The operator of a battery rover needs the key switch and charging socket within reach on top of the chassis, with a radio aerial close by. One panel carries all three.

- x runs rearward from the rover's middle, y across it.
- Two aluminium frame plates, each 10 mm thick, pass under the panel at x = 185 and x = 298. Their top edges are level and carry it.
- Two 32 mm tubes run lengthwise under the panel at y = ±48, as far as the rear frame. Their tops lie 10 mm below the frames' top edges.
- Aerial: M8 neck at (205, 0).
- Isolator: M22 neck at (322, −26), with a 30 mm head. Charging socket: M22 neck at (322, 30), with a 28 mm head.
- The M22 nuts are 27 mm across flats and are tightened from below.
- A tugged charging lead may pull up with 200 N.
- Rain and mud; two panels a year.

This is a flat plate with three holes, laser-cut from 4 mm 6061 and welded to the frames' top edges. The holes are 8.2 and 22.2 mm, and need no machining.

The panel measures 195 by 112 mm and overhangs the rear frame by 42 mm. The two M22 fittings sit on that overhang because their nuts need free space below, and between the frames the two tubes are in the way. A nut's corners reach 15.6 mm from its centre, which leaves 3.4 mm to the frame. A weld bead on the frame's rear face would fill that gap, so it is left out for 10 mm either side of each nut's centre.

A 200 N tug acts 19 mm beyond the frame. The socket is only 26 mm from the panel's side, so 52 mm of the width is counted, less the 20 mm that has no bead. The remaining 32 mm has a modulus of 32 × 4² / 6 = 85 mm³. The stress is 3,800 / 85 = 45 MPa. Beside a weld 6061 yields at about 105 MPa, so 4 mm is enough. The corners are rounded to 8 mm where hands pass.

CAD program (CadQuery, mm):

```python
"""Switch panel."""

import cadquery as cq

PANEL_T, PANEL_X, PANEL_HALF, AERIAL_X, ISOLATOR, CHARGE_SOCKET = 4, (150, 345), 56, 205, (322, -26), (322, 30)

result = (
    cq.Workplane("XY")
    .center(sum(PANEL_X) / 2, 0)
    .box(PANEL_X[1] - PANEL_X[0], 2 * PANEL_HALF, PANEL_T)
    .edges("|Z")
    .fillet(8)
    .cut(cq.Workplane("XY").center(AERIAL_X, 0).circle(8.2 / 2).extrude(PANEL_T, both=True))
    .cut(cq.Workplane("XY").pushPoints([ISOLATOR, CHARGE_SOCKET]).circle(22.2 / 2).extrude(PANEL_T, both=True))
)
```
